The driven roller of a small conveyor needs an end piece that joins it to its motor and also drives a chain to a second roller. Quantity: one.

Measure outward from the end of the roller's tube. The tube is 25.4 outside, bored 22.8 for a depth of 11. The motor's 6 mm flatted shaft comes in from outside and reaches 3.4 mm into the tube. The chain's centre plane is at 7.3, and the motor's boss begins at 12. Torque is 0.35 N m, 0.8 at most.

The chain is ladder chain of 3.75 pitch with 0.75 mm round rungs, 3.0 clear between its side wires. At the far end it turns a 10-tooth sprocket on a 12.7 mm roller. The driven roller is 28 over its rubber, and the belt is 1.5 thick. The second roller should run 0 to 2% faster than the belt, never slower.

At the middle of the belt's thickness the rollers measure 29.5 and 14.2, a ratio of 2.08. Ten teeth at the far end call for 20.8, so I choose 21, which runs 1% fast.

Plug, hub and teeth are one piece of 6061, turned in line so that the chain runs true with the roller. The 22.85 mm spigot, 10 long, presses into the tube up to a 25 mm flange. The 6 mm bore is reamed right through, and the motor's shaft fills about 12 mm of it.

A 13 mm neck between flange and teeth holds an M3 set screw on the shaft's flat, with 3.5 mm of thread.

The teeth are 2.4 wide, which leaves 0.3 to each side wire, and are cut on the mill. The gaps have round bottoms, and their flanks lean 22° outward, so that a round rung can swing in without catching the tip. The outside diameter is 28.2.

The part in CadQuery (millimetres):

```python
"""Head sprocket of the driven roller.

z points outward from the spigot's inner end; the end of the roller's tube lies at z = 10.
PAN_Y, GAP_Y and HEAD_HALF are measured from the middle of the roller's length.
"""

import math
import cadquery as cq

SHEET = 1.52
EDGE = 0.3
SPACER = 6.5
MOTOR_SHAFT = 6
PAN_Y = 59
GAP_Y = PAN_Y + SHEET + SPACER / 2
HEAD_HALF = 56.5
SPIGOT = 10
TUBE_SEAT = 22.8
SPIGOT_D, SPIGOT_FLANGE = TUBE_SEAT + 0.05, (25, 1.5)
CHAIN_PITCH = 3.75
HEAD_TEETH, TOOTH_W, TOOTH_GAP, TOOTH_HIGH = 21, 2.4, 1.587, 1.5
TOOTH_FLARE = 22  # each flank leans so far from the middle of its gap, and lets a rung swing in
HEAD_PITCH_R = CHAIN_PITCH / 2 / math.sin(math.pi / HEAD_TEETH)
HEAD_SPROCKET = [(SPIGOT_D, SPIGOT), SPIGOT_FLANGE, (13, GAP_Y - TOOTH_W / 2 - HEAD_HALF - 1.5), (round(2 * (HEAD_PITCH_R + TOOTH_HIGH), 1), TOOTH_W)]


def lathe_profile(steps, edge=EDGE):
    """(r, z) along the outside of a stepped round piece, with its two ends chamfered."""
    points, z = [], 0
    for d, length in steps:
        points += [(d / 2, z), (d / 2, z + length)]
        z += length
    first, last = points[0][0], points[-1][0]
    return [(first - edge, 0), (first, edge), *points[1:-1], (last, z - edge), (last - edge, z)]


def long(steps):
    return sum(length for _, length in steps)


def turned(steps, bore):
    points = lathe_profile(steps)
    return (
        cq.Workplane("XZ")
        .polyline([(bore / 2, points[0][1]), *points, (bore / 2, points[-1][1])])
        .close()
        .revolve(360, (0, 0, 0), (0, 1, 0))
    )


def gap_floor(pitch_r):
    """The centre of a tooth gap's round bottom."""
    return pitch_r - 0.45 + TOOTH_GAP / 2


def tooth_gaps(teeth, pitch_r, z):
    """The flared, round-bottomed gaps of a ladder chain sprocket; the first lies on x."""
    r, lean = TOOTH_GAP / 2, math.radians(TOOTH_FLARE)
    root_x, root_y = -r * math.sin(lean), r * math.cos(lean)
    mouth_x, mouth_y = root_x + TOOTH_W * math.cos(lean), root_y + TOOTH_W * math.sin(lean)
    gap = (
        cq.Workplane("XY")
        .moveTo(mouth_x, mouth_y)
        .lineTo(root_x, root_y)
        .threePointArc((-r, 0), (root_x, -root_y))
        .lineTo(mouth_x, -mouth_y)
        .close()
        .extrude(TOOTH_W)
        .val()
    )
    return (
        cq.Workplane("XY", origin=(0, 0, z))
        .polarArray(gap_floor(pitch_r), 0, 360, teeth)
        .eachpoint(lambda loc: gap.moved(loc), True)
    )


HEAD_SET = long(HEAD_SPROCKET[:2]) + HEAD_SPROCKET[2][1] / 2

set_screw = cq.Workplane("YZ", origin=(0, 0, HEAD_SET)).circle(3 / 2).extrude(8)

result = (
    turned(HEAD_SPROCKET, MOTOR_SHAFT)
    .cut(tooth_gaps(HEAD_TEETH, HEAD_PITCH_R, long(HEAD_SPROCKET[:3])))
    .cut(set_screw)
)
```
